- Closes the lower right half of an unmanned helicopter's nose against rain and airflow. Three a year.
- Datum: x right of the centre line, y forward of the rotor axis, z above ground.
- Outer surface: belly at z 342, rising from y 1080 by way of (y 1500, z 480) to the tip (y 1565, z 675), then a ledge back at z 675. These three are corners of the side view, rounded by 700, 200 and 30. Half width at z 550 is 350 at y 860 and 185 at y 1420.
- Meets its left twin at x 0. Meets the side shell along y, z: (870, 342), (870, 366), (1090, 490), (1190, 650), (1190, 675). The three corners between the ends are rounded by 8, 250 and 20.
- A hood sits on the ledge, with an M4 screw at x 149, y 1420 into an anchor nut bonded under the ledge. The hatch inside it is 225 half wide at y 1100 and 140 at y 1350, where it ends; these corners are rounded by 200 and 40.
- M5 screws from below: x 185, y 920 into a beam; x 26, y 1245 and 1279 through a 1.2 kg camera's bracket into a block inside.
- A 4 mm camera lead leaves at x 26, y 1345.
- Must come off sideways.

The shell wraps round belly, flank and ledge, so it can leave a tool only sideways. I therefore form it from PC-ABS sheet over a tool pulled along x, with the split on the centre line. Belly and ledge have 1.2° of draft away from that line. The same shape lets the finished shell slide off the aircraft sideways.

The wall is 2.75 mm. The camera doesn't hang on it: bracket and inner block clamp the skin between them, and their screws pass through 6 mm holes.

After forming, the edges and the hatch are routed. The shell stops 0.5 mm short of the centre line and 1 mm short of the side shell, so painted edges don't touch. Left open, each joint would be a slit 1 mm wide, and the one on the centre line faces the rain in flight. I therefore cover both from outside with weatherproof tape 25 mm wide, which holds on 12 mm of each edge. It is laid before the hood and the camera's bracket go on. On the ledge it runs on under the hood; on the belly it stops at the bracket, which closes the slit there together with the inner block. The tape is peeled off before the shell is removed. The ledge stays as a rim round the hatch, which stiffens the open top and gives the hood its seat.

The beam screw has a 6 mm hole and the hood screw 5 mm. A 10 mm hole takes a grommet for the camera lead.

CAD program (FreeCAD, mm):

```python
"""Right nose shell."""

import FreeCAD as App
import Part
from FreeCAD import Vector
import math

X = Vector(1, 0, 0)
Z = Vector(0, 0, 1)
SKIN, CREASE, SEAM = 2.75, 20, 1  # SEAM: the gap at each joint, covered outside with 25 mm tape
DRAFT, DRAFT_AT = 1.2, 195  # back, sill and belly fall away from the centre line, and are true to the side view so far out
BELLY_Z = 342
DECK_Z = 675
COWL_TOP = 1545
BULKHEAD_Y = 400
NOSE_SEAM = [(1190, 800), (1190, 650, 20), (1090, 490, 250), (870, 366, 8), (870, 300)]  # side view
BODY_STATIONS = range(-1100, 1701, 280)
BODY_WIDTHS = {  # height: half width at each station
    300: (140, 232, 297, 326, 334, 334, 330, 320, 272, 120, -50),
    550: (125, 208, 275, 321, 343, 348, 350, 350, 322, 185, -50),
    800: (92, 176, 246, 299, 328, 336, 337, 334, 300, 175, -50),
    1050: (62, 141, 200, 247, 277, 282, 268, 240, 195, 110, -50),
    1300: (45, 110, 160, 194, 218, 206, 165, 120, 90, 40, -50),
    1550: (40, 88, 122, 152, 168, 132, 70, 35, 15, -10, -50)}
SILL = [(950, DECK_Z, 120), (BULKHEAD_Y, 890, 16)]  # side views: y, z and the corner's radius
NOSE_LINE = [(1080, BELLY_Z, 700), (1500, 480, 200), (1565, DECK_Z, 30), *SILL, (BULKHEAD_Y, 1285, 40), (325, 1345, 80)]
BODY_SIDE = [(-1080, BELLY_Z, 30), *NOSE_LINE, (255, COWL_TOP, 45), (-425, COWL_TOP, 30), (-570, 1205, 260), (-1080, 1143, 30)]
HATCH = [(235, 440, 40), (225, 1100, 200), (140, 1350, 40)]  # right half of the opening under the hood, over cargo and avionics
BELLY_SCREW_X, BELLY_SCREW_Y = 185, 920
HOOD_SCREW = (149, 1420)  # x, y on the sill
NOSE_FOOT_Y = 1262
NOSE_FOOT_SCREWS = (26, 17)
CAMERA_LEAD = (26, 1345)

SIDE_VIEW = App.Placement(Vector(0, 0, 0), App.Rotation(Vector(1, 1, 1), 120))  # turns x, y, z into y, z, x
DRAFT_SLOPE = math.tan(math.radians(DRAFT))


def bends(corners):
    """Centre, radius (negative in a hollow) and outward normals before and after each corner of an anticlockwise outline."""
    found = []
    for i, (u, v, *radius) in enumerate(corners):
        corner = Vector(u, v, 0)
        before = corner - Vector(*corners[i - 1][:2], 0)
        after = Vector(*corners[(i + 1) % len(corners)][:2], 0) - corner
        a = Vector(before.y, -before.x, 0).normalize()
        b = Vector(after.y, -after.x, 0).normalize()
        r = math.copysign(radius[0] if radius else 0, a.cross(b).z)
        found.append((corner - (a + b) * (r / (1 + a.dot(b))), r, a, b))
    return found


def rounded(corners, inset=0, z=0):
    """A flat outline through anticlockwise corners (u, v) or (u, v, radius), drawn in by inset."""
    arcs = []
    for centre, r, a, b in bends(corners):
        middle = (a + b).normalize()
        arcs.append([centre + n * (r - inset) + Z * z for n in (a, middle, b)])
    edges = []
    for i, arc in enumerate(arcs):
        edges.append(Part.makeLine(arcs[i - 1][2], arc[0]))
        edges.append(Part.Arc(*arc).toShape())
    return Part.Face(Part.Wire(edges))


def both_sides(half):
    """A right half outline and its mirror image."""
    return [*half, *((-x, *rest) for x, *rest in half[::-1])]


def flank(inset):
    """All that lies inside the right flank, lofted through its water lines."""
    levels, rows = list(BODY_WIDTHS), list(BODY_WIDTHS.values())

    def slope(values, places, k):
        a, b = max(k - 1, 0), min(k + 1, len(values) - 1)
        return (values[b] - values[a]) / (places[b] - places[a])

    sections = []
    for j, z in enumerate(levels):
        lean = [math.hypot(1, slope(rows[j], BODY_STATIONS, i), slope([r[i] for r in rows], levels, j)) for i in range(len(BODY_STATIONS))]
        line = [Vector(w - inset * k, y, z) for w, k, y in zip(rows[j], lean, BODY_STATIONS)]
        back = [line[-1], Vector(-450, BODY_STATIONS[-1], z), Vector(-450, BODY_STATIONS[0], z), line[0]]
        spline = Part.BSplineCurve()
        spline.interpolate(Points=line, Parameters=[float(i) for i in range(len(line))])
        sections.append(Part.Wire([spline.toShape(), *(Part.makeLine(a, b) for a, b in zip(back, back[1:]))]))
    return Part.makeLoft(sections, True, False, False, 8)


def drafted(inset, reach=380):
    """The body's side view drawn out from the centre line, shrinking toward the right."""
    near = inset - DRAFT_AT * DRAFT_SLOPE
    far = inset + (reach - DRAFT_AT) * DRAFT_SLOPE
    faces = [rounded(BODY_SIDE, near), rounded(BODY_SIDE, far, reach)]
    corners = bends(BODY_SIDE)
    for i, (centre, r, a, b) in enumerate(corners):
        start = centre + a * (r - near)
        end = centre + a * (r - far) + Z * reach
        turn = math.degrees(math.atan2(a.cross(b).z, a.dot(b)))
        faces.append(Part.makeLine(start, end).revolve(centre, Z, turn))
        last_centre, last_r, _, n = corners[i - 1]
        last_start = last_centre + n * (last_r - near)
        last_end = last_centre + n * (last_r - far) + Z * reach
        faces.append(Part.Face(Part.makePolygon([last_start, start, end, last_end, last_start])))
    solid = Part.Solid(Part.Shell(faces))
    if solid.Volume < 0:
        solid.reverse()
    solid.Placement = SIDE_VIEW
    return solid


def hull(inset=0):
    """The right half of the body as one solid: its side view within the flank, with rounded creases."""
    solid = drafted(inset).common(flank(inset)).Solids[0]
    creases = [e for f in solid.Faces if isinstance(f.Surface, Part.BSplineSurface) for e in f.Edges]
    return solid.makeFillet(CREASE - inset, creases)


def behind_nose_seam(gap=0):
    side = rounded([*NOSE_SEAM, (0, 300), (0, 800)][::-1], -gap)
    side.Placement = SIDE_VIEW
    return side.extrude(X * 500)


def on_skin(x, y, start, end):
    """Where the body's surface lies on the flat between two corners of its side view, and its normal."""
    along = Vector(0, end[0] - start[0], end[1] - start[1]).normalize()
    normal = Vector(DRAFT_SLOPE, along.z, -along.y)
    z = start[1] + ((DRAFT_AT - x) * DRAFT_SLOPE - (y - start[0]) * normal.y) / normal.z
    return Vector(x, y, z), normal.normalize()


def on_belly(x, y):
    return on_skin(x, y, NOSE_LINE[0], NOSE_LINE[1])


def on_deck(x, y):
    return on_skin(x, y, NOSE_LINE[2], NOSE_LINE[3])


def pierce(spot, d, depth=8, above=1):
    point, normal = spot
    return Part.makeCylinder(d / 2, depth + above, point + normal * above, normal * -1)


def make_right_nose_shell():
    region = Part.makeBox(500 - SEAM / 2, 900, 450, Vector(SEAM / 2, 800, 300)).cut(behind_nose_seam(SEAM))
    shell = hull().common(region).cut(hull(SKIN))
    hatch = rounded(both_sides(HATCH), z=600).extrude(Z * 400)
    holes = [
        Part.makeCylinder(3, 12, Vector(BELLY_SCREW_X, BELLY_SCREW_Y, BELLY_Z - 6)),
        pierce(on_deck(*HOOD_SCREW), 5),
        *(pierce(on_belly(NOSE_FOOT_SCREWS[0], NOSE_FOOT_Y + u), 6) for u in (-NOSE_FOOT_SCREWS[1], NOSE_FOOT_SCREWS[1])),
        pierce(on_belly(*CAMERA_LEAD), 10)]
    for tool in [hatch, *holes]:
        shell = shell.cut(tool)
    return shell.removeSplitter()


result = make_right_nose_shell()
Part.show(result)
```
